Design the floor, back and top of a control box, 760 mm wide, 900 high and 300 deep outside, that hangs by its back in an outdoor cabinet and holds two 5.4 kg batteries. Its side plates stand 756 mm apart, and a front frame takes the first 2 mm of depth. From the lower left front corner, given as across and back, the floor passes nine M20 cable glands every 25 mm from 505 to 705, alternately 210 and 246 back, which screw into a 6 mm plate lying on it; it also takes M8 battery bolts at 45 and 455, both 220 back, and an M40 vent at 400, 100, while a second vent sits in the top at 600, 150 to let battery gas out. The yearly need is 120.

Floor, back and top are one sheet with two bends, so the box has no seam along its upper and lower rear edges. The side plates and front frame are flat and close it by welding. At 120 a year, laser cutting and a press brake need no special tool.

The sheet is 2 mm DC01, 756 mm wide to fit between the side plates. The bends have a 2 mm inside radius.

All openings are cut in the flat blank. The nine gland holes are 20.4 mm and only give clearance: 2 mm of sheet would hold little more than one turn of an M20 x 1.5 thread, so the 6 mm plate inside carries it. The two battery bolts get 8.5 mm holes. The vents get 40.4 mm, one in the floor and one in the top, so that air can enter low and carry the gas out high.

CAD program (FreeCAD, mm):

```python
"""Box wrapper."""

import FreeCAD as App
import Part
from FreeCAD import Vector

SIDES = (-1, 1)
CABLE_HOLE_AT = (358, 146)
BOX_AT, BOX_W, BOX_H, BOX_D, BOX_T = (270, 130, 350), 760, 900, 300, 2
VENT_THREAD = 40
FLOOR_VENT, TOP_VENT = (400, 100), (600, 150)  # the batteries' gas asks 2.4 cm2 of each, by IEC 62485-2
GLAND_PLATE_AT = (605, CABLE_HOLE_AT[0] - BOX_AT[1])
GLAND_HOLES = [(25 * k, 18 if k % 2 else -18) for k in range(-4, 5)]
BOX_GLANDS = [(GLAND_PLATE_AT[0] + x, GLAND_PLATE_AT[1] + y) for x, y in GLAND_HOLES]
BATTERY = (181, 76, 167)
BATTERY_AT = (250, 200)
STRAP_Y = BATTERY_AT[1] + 20
STRAP_REACH = BATTERY[0] + 24
STRAP_BOLTS = [(BATTERY_AT[0] + s * STRAP_REACH, STRAP_Y) for s in SIDES]


def round_back(box, r):
    """Rounds the two edges along X at the high-Y side of a box."""
    y = box.BoundBox.YMax
    edges = [e for e in box.Edges if abs(e.CenterOfMass.y - y) < 0.01 and e.BoundBox.XLength > 1]
    return box.makeFillet(r, edges)


def rounds(d, start, end, spots):
    """Cylinders along Z, between two heights."""
    return [Part.makeCylinder(d / 2, end - start, Vector(x, y, start)) for x, y in spots]


outside = Part.makeBox(BOX_W - 2 * BOX_T, BOX_D - BOX_T, BOX_H, Vector(BOX_T, BOX_T, 0))
inside = Part.makeBox(BOX_W, BOX_D - BOX_T, BOX_H - 2 * BOX_T, Vector(0, 0, BOX_T))
wrapper = round_back(outside, 2 * BOX_T).cut(round_back(inside, BOX_T))

holes = rounds(20.4, 0, BOX_T, BOX_GLANDS)  # gland holes M20
holes += rounds(8.5, 0, BOX_T, STRAP_BOLTS)
for vent, z in ((FLOOR_VENT, 0), (TOP_VENT, BOX_H - BOX_T)):
    holes += rounds(VENT_THREAD + 0.4, z, z + BOX_T, [vent])

result = wrapper.cut(holes)
Part.show(result)
```
